- Carries a painting robot's wrist on the output of its roll reducer.
- Datum: the reducer's output face; positive toward the wrist.
- Reducer: spigot Ø62 h7, standing 4 mm out of its Ø74 body; eight M4 threads on a 46 mm circle. The heads of its flange screws, on an 84 mm circle, end at −11 mm.
- Fixed ring round the reducer: ends at −2 mm and holds a rotary seal for an 80 mm track, its lip near −7 mm.
- Wrist housing: flange Ø121 with its face at +5 mm, bore Ø62 × 12 deep. Six M5 screws come from its side on a 110 mm circle and reach 6 mm past the face.
- A Ø20 tube turns through the middle. Its ball bearing, 20 × 32 × 7, sits from +59 to +66 mm and must be held both ways. Just behind it, from +57.8 to +59 mm, a circlip on the tube reaches about Ø27.
- A 6 mm gauge key sets the roll axis's zero: it drops into a groove in the fixed ring's rim and one in the hub's.
- Torque 25 N·m, 56 peak; 350°/s.
- Grease inside. 400 a year.

This hub joins reducer, housing, seal and a distant bearing, all on one axis, so it is turned from one piece. A Ø62 register, 3.7 mm deep, centres it on the reducer's 4 mm spigot and stays clear of the body behind. A Ø61.96 spigot with an O-ring groove centres the housing.

A slender nose of Ø37 reaches out to the bearing. A shoulder holds the bearing on one side and a snap-ring groove on the other. Over that groove only 2 mm of wall is left, and the M5 threads have just 6.5 mm of flange. Both speak for steel, as does the seal's lip on the Ø80 collar. C45 will do, but not as bought: at about 200 HB it is too soft for the lip, which wants a track of 45 HRC even at its slow 0.24 m/s. Before the hub is fitted, the collar's track must be induction-hardened to at least 45 HRC and plunge-ground.

The eight M4 screws are sunk from the wrist side. At 6.6 kN each they hold 8 × 6.6 kN × 0.15 × 23 mm, about 180 N·m, by friction. The flange runs 0.5 mm from the fixed ring.

The part in CadQuery (millimetres):

```python
"""Roll hub.

The origin is the wrist's centre, and z runs away from the wrist, against the brief's direction.
The brief's datum, the reducer's output face, is z = 99; its +5 mm is z = 94.
"""

import math
import cadquery as cq

LEAD_IN = 0.5
SLIP = 0.04  # comes off a spigot's diameter
M7 = 0.01  # comes off the bore for a ball bearing's outer ring
CLEAR = {3: 3.4, 4: 4.5, 5: 5.5, 6: 6.6, 8: 9, 10: 11, 12: 13.5, 16: 17.5}


def level(z):
    """A workplane across Z."""
    return cq.Workplane("XY", origin=(0, 0, z))


def turned(profile):
    """A revolve of (diameter, z) points about Z."""
    return cq.Workplane("XZ").polyline([(d / 2, z) for d, z in profile]).close().revolve(360, (0, 0), (0, 1))


GLANDS = {1: (1.3, 0.78), 1.5: (2, 1.15), 2: (3, 1.5)}  # an O-ring's cord: width and depth of its groove, for 20 to 25% of squeeze

NECK_TOP, NECK_D, NECK_BORE = 94, 121, 62


def stepped(z, *steps, inside=False, edge=LEAD_IN):
    """(diameter, z) points of a stepped shaft or bore from z upward; each step is (diameter, to z). Every outer corner has a lead-in."""
    way, points = -1 if inside else 1, []
    sizes = [-way * math.inf, *(d for d, _ in steps), -way * math.inf]
    for before, (d, top), after in zip(sizes, steps, sizes[2:]):
        eased = d - way * 2 * edge
        points += [(eased, z), (d, z + edge)] if way * (d - before) > 2 * edge else [(d, z)]
        points += [(d, top - edge), (eased, top)] if way * (d - after) > 2 * edge else [(d, top)]
        z = top
    return points


def bored(z, *steps):
    return stepped(z, *steps, inside=True)


ROLL_OUTPUT = 99
ROLL_PILOT, ROLL_REGISTER, ROLL_HUB_GRIP = 62, 3.7, 7  # H7 on the h7 spigot of the roll unit's output
ROOT_END = 101
BEVEL_BACK = 33
ROLL_HUB_END = BEVEL_BACK - 3
HUB_TOP = ROOT_END + 8
RIM_TOP = ROOT_END - 0.5

outer = stepped(ROLL_HUB_END, (37, NECK_TOP - 10), (NECK_BORE - SLIP, NECK_TOP), (NECK_D, RIM_TOP), (80, HUB_TOP))
bore = bored(ROLL_HUB_END, (32 - M7, BEVEL_BACK + 7), (28, ROLL_OUTPUT), (ROLL_PILOT, ROLL_OUTPUT + ROLL_REGISTER), (75, HUB_TOP))
part = turned(outer + bore[::-1])

# O-ring groove round the neck's spigot
width, depth = GLANDS[1.5]
part = part.cut(
    level(NECK_TOP - 5 - width / 2)
    .circle(NECK_BORE / 2 - depth + 2)
    .circle(NECK_BORE / 2 - depth)
    .extrude(width)
)

# circlip groove in the bore
part = part.cut(level(BEVEL_BACK - 1.3).circle(33 / 2).extrude(1.3))

# screws to the roll unit's output, with their heads sunk from below
grip_face = ROLL_OUTPUT - ROLL_HUB_GRIP
part = part.cut(
    level(NECK_TOP - 10).polarArray(46 / 2, 0, 360, 8).circle(8 / 2).extrude(grip_face - NECK_TOP + 10)
)
part = part.cut(
    level(grip_face).polarArray(46 / 2, 0, 360, 8).circle(CLEAR[4] / 2).extrude(ROLL_HUB_GRIP)
)

# holes tapped through the flange
part = part.cut(
    level(NECK_TOP).polarArray(110 / 2, 0, 360, 6).circle(5 / 2).extrude(RIM_TOP - NECK_TOP)
)

# At the axis's zero one gauge key drops into the grooves of both links.
part = part.cut(
    level(RIM_TOP).center(0, NECK_D / 2 + 5).slot2D(8 + 6, 6, 90).extrude(-5)
)

result = part
```
